- Holds the right side of a 16 g flight camera, keeps rotor shake of about 417 Hz from its picture, and holds its tilt.
- Datum: aircraft centreline, deck top; x right, y forward, z up, mm.
- Camera side at x 10. A metal cheek fills x 12.5 to 17.5.
- The cheek's window, as (y,z), corners R1.1: (83.5,2.5) (88.5,2.5) (91.5,6) (99,6) (102.5,2.5) (110,2.5) (115.3,-2.6) (118.2,-2.3) (121.8,6.5) (117.8,20.6) (111,20.6) (106.5,16.5) (100.5,16.5) (97.5,19.5) (83.5,19.5).
- Two M2 x 8 screws enter the camera, up to 4 deep: one at (116,1), the pivot, one 16 above it. The upper swings back from 0 to 40°, where it must stop. Heads, 4 across and 1.6 high, stay inside the cheek.
- Load: about 1 N from the camera at full thrust.
- It goes in from the camera's side before the camera does. Outdoors, 0 to 40 °C; 1,500 yearly.

Shake has to be absorbed while two screws still clamp the tilt, so the piece is soft and squeezed: silicone, compression-moulded in one piece. Its hardness is still open. Shake is cut only above √2 times the camera's own frequency on its dampers, so that must lie under 417/√2 = 295 Hz: for 16 g on two dampers, at most 27 N/mm each. Samples have to be measured for this before the hardness is set.

A 2.5 mm flange fills the gap between camera and cheek. It overlaps the window by 1 mm all round, so the damper can't pass outward, and the camera stops it coming back. A plug of the window's own shape reaches 2.2 mm into the cheek and locates it without glue.

The screw heads sit on the plug's flat end, at x 14.7. From there an M2 x 8 screw passes 4.7 mm of silicone and enters the camera by 3.3 mm. The heads end at x 16.3, inside the cheek's outer face at 17.5.

A 2.7 mm plug with the heads sunk 0.5 mm into recesses would seat them at the same x. But the upper recess would leave a skin of only 0.01 mm beside the cheek's corner at (106.5,16.5), which can't be moulded, and its front wall would stand 0.1 mm in the head's way at 0°. So the plug is short and has no recesses.

The pivot has a 2.2 mm hole. The upper screw runs in an arc slot of the same width, on a 16 mm radius, whose ends stop the tilt at 0 and 40°. These are soft stops. How well friction holds the angle is to be tested.

The model, in OpenSCAD:

```openscad
// Right damper.

$fn = 96;

M2_HOLE = 2.2;
CHEEK_X = 12.5;
CHEEK_WINDOW = [[83.5, 2.5], [88.5, 2.5], [91.5, 6], [99, 6], [102.5, 2.5], [110, 2.5], [115.3, -2.6], [118.2, -2.3], [121.8, 6.5], [117.8, 20.6], [111, 20.6], [106.5, 16.5], [100.5, 16.5], [97.5, 19.5], [83.5, 19.5]];
CHEEK_CORNER = 1.1;
CAMERA_PIVOT = [116, 1];
CAMERA_W = 20;
CAMERA_HOLES = 16;
CAMERA_RANGE = 40;
DAMPER_PLUG = 2.2;  // the screw heads sit on the plug's flat end
DAMPER_LIP = 1;
eps = 0.01;


// A face through the points, its corners rounded.
module outline(points, corner) {
    offset(r = corner) offset(delta = -corner)
        offset(r = -corner) offset(delta = corner)
            polygon(points);
}


function camera_arc(r, tilt) = [-r * sin(tilt), r * cos(tilt)];


// A slot around the origin, between two tilts.
module slot_arc(r, from, to, width, steps = 32) {
    tilts = [for (i = [0:steps]) from + (to - from) * i / steps];
    polygon([
        for (i = [0:steps]) camera_arc(r + width / 2, tilts[i]),
        for (i = [steps:-1:0]) camera_arc(r - width / 2, tilts[i])
    ]);
    for (tilt = [from, to])
        rotate(tilt) translate([0, r]) circle(d = width);
}


over = (M2_HOLE - 2) / 2 / CAMERA_HOLES * 180 / PI;

module damper() {
    rotate([90, 0, 90])
        difference() {
            translate([0, 0, CAMERA_W / 2]) {
                linear_extrude(CHEEK_X - CAMERA_W / 2)
                    offset(r = DAMPER_LIP) outline(CHEEK_WINDOW, CHEEK_CORNER);
                linear_extrude(CHEEK_X - CAMERA_W / 2 + DAMPER_PLUG)
                    outline(CHEEK_WINDOW, CHEEK_CORNER);
            }
            translate([CAMERA_PIVOT[0], CAMERA_PIVOT[1], CAMERA_W / 2 - eps])
                linear_extrude(CHEEK_X - CAMERA_W / 2 + DAMPER_PLUG + 2 * eps) {
                    circle(d = M2_HOLE);
                    slot_arc(CAMERA_HOLES, over, CAMERA_RANGE - over, M2_HOLE);
                }
        }
}

damper();
```
